Pilots hang cameras and stabilised mounts of many makes under their drones. This plate is the common base for them.

- It is held from above by two rail holders, 60 mm apart, which sit on the rails in rubber grommets. With the origin at the plate's centre, their M2.5 threads are at x = ±23 and ±37 mm, all at y = 0. Each holder's seat is 21 mm long in x and 7 mm wide. M2.5 × 6 screws come from below and need at least 3.5 mm of thread.
- Cameras fix with M3 screws at spacings we can't know, or with straps up to 35 mm wide.
- Load: 0.4 kg, at up to 1.5 g, with rotor vibration at 110 Hz.
- Low weight, outdoor use.
- Annual quantity: 10,000.

Unknown hole patterns call for slots rather than holes. Three slots, 40 × 4 mm, run along y at 17.5 mm spacing. M3 screws fit at 17.5 or 35 mm across and anywhere along the slots, except that in the outer two they must stay 5 mm from the middle, where a nut or washer on top would hit a holder's seat. A 35 mm strap passes through the slots.

The slotted field measures 44 × 46 mm. The holders reach further out, so two wings widen the plate to 81 mm, but only over a 16 mm strip, which covers their seats. Four 2.7 mm holes take the screws. Their cap heads stand 2.5 mm proud underneath, from x = ±20.75 mm outward, so a flat mount wider than 41 mm needs 3 mm spacers on its M3 screws.

The load is only 0.4 × 9.81 × 1.5 = 6 N. Beyond the outer slots, the field hangs on four strips of the 2 mm FR4 sheet, each 2.5 mm wide and 13.5 mm long. With 1.5 N on each, they bend at 1.5 × 13.5 / (2.5 × 2² / 6) = 12 MPa, and FR4 bears over 300 MPa. The sheet leaves the 6 mm screws 4 mm of thread. It is drilled and routed by a board house, with no further step. Ten hexagonal eyes between the slots take out about 1 g, and all outer corners have 3 mm radii.

The vibration is still open. At 20 GPa the four strips together have a stiffness of about 160 N/mm, on which 0.4 kg springs at about 100 Hz, close to the rotors' 110 Hz. The holders' rubber lowers this, but we don't know how far. Before release, the plate must be shaken at 110 Hz on its holders and rails with a 0.4 kg dummy. If it resonates there, the strips' width must change.

The model, in CadQuery:

```python
"""Gimbal tray."""

import cadquery as cq

SIDES = (1, -1)
M25 = 2.5
CLEAR = {M25: 2.7}
RAIL_PITCH = 60
HANGER_PITCH = 14
TRAY_T = 2
GIMBAL_TRAY = (44, 46, 3)
GIMBAL_WINGS = (81, 16)
GIMBAL_SLOT, GIMBAL_SLOT_PITCH = (40, 4), 17.5
GIMBAL_EYE, GIMBAL_EYES, GIMBAL_EYE_PITCH = (10, 5, 3.8, 1.3), 5, 7.5  # over the points, along the flats, across them, corner
GIMBAL_HOLES = [(i * RAIL_PITCH / 2 + s * HANGER_PITCH / 2, 0) for i in SIDES for s in SIDES]


def both_sides(points):
    """An outline that is symmetric about its second axis, from its right half."""
    return [*points, *[(-u, v) for u, v in reversed(points)]]


width, length, corner = GIMBAL_TRAY
points, flats, across, eye_corner = GIMBAL_EYE
eye = (
    cq.Workplane("XY")
    .polyline(both_sides([(flats / 2, -across / 2), (points / 2, 0), (flats / 2, across / 2)]))
    .close()
    .extrude(TRAY_T)
    .edges("|Z")
    .fillet(eye_corner)
)
eyes = (
    cq.Workplane("XY")
    .rarray(GIMBAL_SLOT_PITCH, GIMBAL_EYE_PITCH, 2, GIMBAL_EYES)
    .eachpoint(lambda loc: eye.val().moved(loc))
)
wings = cq.Workplane("XY").rect(*GIMBAL_WINGS).extrude(TRAY_T)
tray = (
    cq.Workplane("XY")
    .rect(width, length)
    .extrude(TRAY_T)
    .union(wings)
    .edges("|Z")
    .fillet(corner)
)
slots = (
    cq.Workplane("XY")
    .pushPoints([(i * GIMBAL_SLOT_PITCH, 0) for i in (-1, 0, 1)])
    .slot2D(*GIMBAL_SLOT, angle=90)
    .extrude(TRAY_T)
)
holes = cq.Workplane("XY").pushPoints(GIMBAL_HOLES).circle(CLEAR[M25] / 2).extrude(TRAY_T)

result = tray.cut(slots).cut(eyes).cut(holes)
```
